- Closes the top of a mixing valve's dome and holds the temperature adjuster.
- Datum: the dome's top face.
- Dome: M33×1.5 port, O-ring bore 34 and 5.5 deep, for a 2.5 mm ring.
- Thermostat: its 14.9 mm neck slides in the cap on an O-ring 5 below the neck's top. The top moves between 5 and 10 above the datum.
- Limit screw: M14×1, its lower end 10 above the datum and its top at 28.5. It is turned with a 12 mm socket.
- Protective cover: M20×1 inside, 25.4 outside, seated at 19.
- Thrust of the thermostat on the limit screw: 520 N, pressure included.
- 8.6 bar and 82 °C below the neck's O-ring; dry above it. 1,500 a year.

The lower half stands in drinking water, so the cap is phosphor bronze, turned from stock hexagon bar of 38.1 mm. The hexagon stays as the wrench grip.

Below the shoulder comes an O-ring groove and then the M33 thread, ending at 16. Water pressure on the 34 mm bore is 908 mm² × 0.86 = 0.78 kN, light work for that thread.

The thermostat's neck slides in a 15 mm bore that runs up to 12 above the datum. Its O-ring moves between 0 and 5, so it always stays in plain bore and keeps the screws above it dry. From 12 to the top at 25 the hole is tapped M14×1.

Outside, a 22.2 mm neck gives the cover a shoulder at 19, and the M20×1 thread stands above it. At that thread's relief 2.25 mm of wall remains. Even the full 520 N gives only about 5 MPa there.

The part in CadQuery (millimetres):

```python
"""Control cap."""

from math import cos, radians, tan
import cadquery as cq

CONTROL_M = (33, 1.5)
COVER_M = (20, 1)
LIMIT_M = (14, 1)
GLAND = 2
GROOVE = 3.5
NECK = 5
UNDERCUT = 1.5
EDGE, LEAD = 0.4, 1  # broken edge, thread chamfer
CONTROL_AF, CONTROL_HEX, CONTROL_NECK_D, CONTROL_NECK = 38.1, 13, 22.2, 19
CONTROL_THREAD, CONTROL_TOP, CONTROL_BORE, CONTROL_BORE_TOP = 16, 25, 15, 12


def neck(thread):
    return thread[0] - 2 * UNDERCUT


def corners(af):
    return af / cos(radians(30))


def hexagon(af):
    return cq.Workplane("XY").polygon(6, corners(af)).extrude(100, both=True)


def hex_head(af, low, high):
    """Profile of a hexagon from high down to low, its corners chamfered at 30 degrees."""
    face, over = af - EDGE, corners(af) + EDGE
    drop = (over - face) / 2 * tan(radians(30))
    return [(face, high), (over, high - drop), (over, low + drop), (face, low)]


def spigot(thread, length):
    """Profile under a shoulder at z = 0: a collar, the groove for an O-ring, then the thread."""
    d, collar = thread[0], neck(thread) + 2 * GLAND - 0.2
    return [(collar, 0), (collar, GROOVE - NECK), (neck(thread), GROOVE - NECK), (neck(thread), -NECK), (d - LEAD, -NECK), (d, -NECK - LEAD / 2),
            (d, LEAD - length), (d - 2 * LEAD, -length)]


def revolved(profile):
    """The solid between a profile of (diameter, z) points and the z axis."""
    points = [(0, profile[0][1]), *[(d / 2, z) for d, z in profile], (0, profile[-1][1])]
    return cq.Workplane("XZ").polyline(points).close().revolve(360, (0, 0, 0), (0, 1, 0))


CONTROL_OUT = [(COVER_M[0] - 1.4, CONTROL_TOP), (COVER_M[0], CONTROL_TOP - 0.7), (COVER_M[0], CONTROL_NECK + 1.6), (COVER_M[0] - 1.5, CONTROL_NECK + 1.6),
               (COVER_M[0] - 1.5, CONTROL_NECK), (CONTROL_NECK_D, CONTROL_NECK), (CONTROL_NECK_D, CONTROL_HEX),
               *hex_head(CONTROL_AF, 1.5, CONTROL_HEX), (CONTROL_AF - EDGE, 0), *spigot(CONTROL_M, CONTROL_THREAD)]
CONTROL_IN = [(CONTROL_BORE + LEAD, -CONTROL_THREAD), (CONTROL_BORE, LEAD - CONTROL_THREAD), (CONTROL_BORE, CONTROL_BORE_TOP)]

result = (
    revolved(CONTROL_OUT)
    .intersect(hexagon(CONTROL_AF))
    .cut(revolved(CONTROL_IN))
    .faces(">Z").workplane(origin=(0, 0, CONTROL_TOP))
    .cskHole(LIMIT_M[0], LIMIT_M[0] + LEAD, 90)
)
```
